Round foot between a drawer front and its handle. It spreads the handle's sideways push and hides the screw hole. The same piece serves knobs and bar pulls: six per cabinet, 9,000 a year.

- The drawer front is 18 mm plywood with a 5 mm hole.
- The handle's leg is 10 mm across, with an M4 thread in its end.
- An M4 × 30 screw with a 1 mm washer comes from inside and reaches 11 mm past the front's face. At least 6 mm must be left for the leg's thread.
- The leg must be centred without a jig.
- The handle is pulled with 220 N and also pushed sideways.
- Visible, handled daily, to match pewter-coloured handles.

Nine thousand a year pays for a die, so the rose is cast in zinc and nickel plated to a pewter tone. It is 26 mm across and 6 mm high, a wide foot against sideways pushes.

The leg stands in a seat 11 mm across and 2 mm deep, which centres it. The seat's floor is 4 mm above the drawer front, so the screw still has 7 mm in the leg.

Underneath, a ring is hollowed out between hub and rim, to keep thick metal out of the casting. The hub reaches down to the drawer front right under the leg, so the screw clamps through solid metal and doesn't bend the dome. The bore, the seat and the hollow all taper so that the piece leaves the die.

CAD program (CadQuery, mm):

```python
"""Rose. A domed foot, hollow underneath, with a seat for the knob's stem or the pull's leg."""

import math

import cadquery as cq

STEM_D = 10
ROSE_D, ROSE_H, ROSE_SEAT, WALL = 26, 6, 4, 2.5
M4_CLEAR = 5
DOME_R = 8

r, seat = ROSE_D / 2, STEM_D / 2 + 0.5

# middle of the dome's arc, bulging up and outward
x0, z0 = r - 0.1, 1.5
x1, z1 = seat + 1.5, ROSE_H
chord = math.hypot(x1 - x0, z1 - z0)
sag = DOME_R - math.sqrt(DOME_R**2 - (chord / 2) ** 2)
dome_mid = ((x0 + x1) / 2 + sag * (z1 - z0) / chord, (z0 + z1) / 2 + sag * (x0 - x1) / chord)

rose = (
    cq.Workplane("XZ")
    .polyline([
        (x1, z1), (seat + 0.2, ROSE_H), (seat, ROSE_SEAT), (M4_CLEAR / 2, ROSE_SEAT), (M4_CLEAR / 2 - 0.2, 0),
        (seat - 0.5, 0), (seat, WALL), (r - 4, WALL), (r - 2, 0), (r, 0), (x0, z0),
    ])
    .threePointArc(dome_mid, (x1, z1))
    .close()
    .revolve(360, (0, 0, 0), (0, 1, 0))
)

# round the corners of the seat and of the hollow
result = (
    rose.edges("%CIRCLE")
    .filter(lambda e: e.IsClosed() and e.radius() > seat - 0.1
            and WALL - 0.1 < e.Center().z < ROSE_SEAT + 0.1)
    .fillet(0.5)
)
```
